- Cover and clamp for a circuit board on a swinging frame. Datum: the axle as Z; the frame's lid is the plane z = 11.6.
- Board: x -24 to 18, y -4.8 to 25, top at z = 15.6. Screw posts below it at (-20, 1.3) and (7.5, 20.3), for 2.3 × 10 screws with 4.4 mm heads.
- Leads loop up to z = 25.3. Two leads enter along the lid at x = 21 from the -Y side.
- Locating ribs on the lid, 1.5 mm high, have outer faces at x = -25.85 and y = 26.25.
- A collar 17 mm across on the axle sinks to z = 26.6. A 3 × 2.6 plunger stands at (0, 8.2). A 1.5 mm square knob at (-14.5, 8.5) slides 2 mm along X and ends at z = 29.2.
- Room: y above -7.3 at the lid and above -7.1 from z = 23.8 up, where a live terminal lies; and within 46 mm of the ball's centre, which is on the axle at z = 0.
- Plus marks are needed for cells at x = ±14.5, just beyond the -Y side.
- 100,000 a year.

The cover has to hold the board down, keep fingers off it and let three moving things through. I mould it in ABS as an open box with 1.6 mm walls and 2 degrees of draft, so it leaves a plain two-plate mould.

Its roof is at z = 27.6, which leaves room over the leads. Two wells reach down from the roof to the board. Each screw head sits at the bottom of its well, on 1.6 mm of plastic, so a 10 mm screw clamps cover and board together and still has 6.8 mm in the post.

The collar sinks below the roof's top, so it gets an opening of 18.2 mm, which runs into the plunger's. The cover can also lift off over the collar. The knob has its own slot. A notch 4.4 mm wide and 2.6 mm high in the rim passes the two leads. Raised plus signs stand on the roof beside the outer cells.

The part in build123d (millimetres):

```python
"""Board cover. Its two wells clamp the board. The collar sinks through its roof, so the cover lifts off over it."""

import math
from build123d import *

COLLAR_D = 17
WALL, RIB, DRAFT, FINE_DRAFT, LEAD_IN, CORNER = 1.6, 1.2, 1, 0.6, 0.4, 0.6
SCREW_HOLE = 2.6
MARK, MARK_W, MARK_H = 4, 0.8, 0.3  # raised plus and minus signs that show which end of each cell is up
CELL_R, CELL_ANGLE = 23, 39  # three cells on an arc under the axle
LID_Z = 10
BOARD_Z = 14
BOARD_T = 1.6
BOARD_TOP = BOARD_Z + BOARD_T
BOARD_SCREWS = [(-20, 1.3), (7.5, 20.3)]
SWITCH_AT = (0, 8.2)
PLUNGER = (3, 2.6)
SLIDE_AT = (-14.5, 8.5)
SLIDE_KNOB = 1.5
SLIDE_TRAVEL = 2
COVER_X, COVER_Y, COVER_TOP_R, COVER_BOTTOM_R, COVER_Z, COVER_DRAFT = 27.6, (-7.1, 28), 6, 3, 27.6, 2
WELL_D, NOTCH_X, NOTCH, COVER_MARK_Y = 5, 21, (4.4, 2.6), -2.2
LID_TOP = LID_Z + WALL


def polar(radius, angle):
    return radius * math.cos(math.radians(angle)), radius * math.sin(math.radians(angle))


def lean(depth, draft=DRAFT):
    return abs(depth) * math.tan(math.radians(draft))


def level(z, at=(0, 0), way=1):
    return Plane((*at, z), x_dir=(1, 0, 0), z_dir=(0, 0, way))


def post(at, z0, z1, d, draft=FINE_DRAFT, mode=Mode.ADD):
    """A boss or a cored hole from z0 to z1, d across at z1 and wider toward z0."""
    with Locations(Plane((*at, z0), x_dir=(0, 1, 0), z_dir=(0, 0, z1 - z0))):
        if draft:
            Cone(d / 2 + lean(z1 - z0, draft), d / 2, abs(z1 - z0), align=UPRIGHT, mode=mode)
        else:
            Cylinder(d / 2, abs(z1 - z0), align=UPRIGHT, mode=mode)


def hole(at, z0, z1, d, draft=0, mouths=()):
    """A cored hole, with a lead-in at each of the heights in mouths."""
    post(at, z0, z1, d, draft, Mode.SUBTRACT)
    for z in mouths:
        wide = d + 2 * lean(z - z1, draft)
        post(at, z, z + math.copysign(LEAD_IN, (z0 + z1) / 2 - z), wide - 0.02, 45, Mode.SUBTRACT)


def rise(outline, z0, z1, draft=DRAFT, mode=Mode.ADD, corner=0):
    """Extrudes an outline from z0 to z1, narrowing by the draft; corner rounds its edge at z1."""
    way = math.copysign(1, z1 - z0)
    prism = extrude(outline.moved(Pos(0, 0, z0)), abs(z1 - z0), (0, 0, way), mode=Mode.PRIVATE)
    if draft:
        prism = prism.solid().draft(prism.faces().sort_by(Axis.Z)[1:-1], level(z0, way=way), draft)
    if corner:
        prism = prism.fillet(corner, prism.faces().sort_by(Axis.Z, reverse=way < 0)[-1].edges())
    add(prism, mode=mode)


def rib(xs, ys, z0, z1, draft=FINE_DRAFT, mode=Mode.ADD):
    """A drafted rib or pocket from z0 to z1 that spans xs and ys at z0."""
    with BuildSketch() as root:
        with Locations((sum(xs) / 2, sum(ys) / 2)):
            Rectangle(abs(xs[1] - xs[0]), abs(ys[1] - ys[0]))
    rise(root.sketch, z0, z1, draft, mode)


def mark(at, z, plus):
    """A raised minus sign, or a plus sign."""
    for wide, high in ((MARK, MARK_W), (MARK_W, MARK))[:1 + plus]:
        rib((at[0] - wide / 2, at[0] + wide / 2), (at[1] - high / 2, at[1] + high / 2), z, z + MARK_H, 10)


UPRIGHT = (Align.CENTER, Align.CENTER, Align.MIN)
CELLS = [polar(CELL_R, -90 + k * CELL_ANGLE) for k in (-1, 0, 1)]


def rounded_box(half_x, bottom, top, bottom_r, top_r):
    with BuildSketch() as outline:
        with Locations((0, (bottom + top) / 2)):
            Rectangle(2 * half_x, top - bottom)
        fillet(outline.vertices().group_by(Axis.Y)[-1], top_r)
        fillet(outline.vertices().group_by(Axis.Y)[0], bottom_r)
    return outline.sketch


def cover_outline(inset=0):
    return rounded_box(COVER_X - inset, COVER_Y[0] + inset, COVER_Y[1] - inset, COVER_BOTTOM_R - inset, COVER_TOP_R - inset)


def lead_notch(mode):
    """The cells' two leads pass under the cover's rim here."""
    rib((NOTCH_X - NOTCH[0] / 2, NOTCH_X + NOTCH[0] / 2), (COVER_Y[0] - 1, COVER_Y[0] + 3), LID_TOP, LID_TOP + NOTCH[1], 3, mode)


def cover_openings():
    with BuildSketch() as openings:
        Circle(COLLAR_D / 2 + 0.6)
        with Locations(SWITCH_AT):
            RectangleRounded(PLUNGER[0] + 1.2, PLUNGER[1] + 1.2, 0.5)
        with Locations(SLIDE_AT):
            RectangleRounded(SLIDE_KNOB + SLIDE_TRAVEL + 1.4, SLIDE_KNOB + 1.2, 0.5)
    return openings.sketch


roof_z = COVER_Z - WALL
with BuildPart() as cover:
    rise(cover_outline(), LID_TOP, COVER_Z, COVER_DRAFT, corner=CORNER + WALL)
    rise(cover_outline(WALL), LID_TOP, roof_z, COVER_DRAFT, Mode.SUBTRACT, CORNER)
    for at in BOARD_SCREWS:
        post(at, roof_z, BOARD_TOP, WELL_D + 2 * RIB, DRAFT)
        hole(at, COVER_Z, BOARD_TOP + WALL, WELL_D, DRAFT)
        hole(at, BOARD_TOP, BOARD_TOP + WALL, SCREW_HOLE)
    rise(cover_openings(), roof_z - CORNER, COVER_Z, 0, Mode.SUBTRACT)
    lead_notch(Mode.SUBTRACT)
    for x, _ in CELLS[::2]:
        mark((x, COVER_MARK_Y), COVER_Z, True)

result = cover.part
```
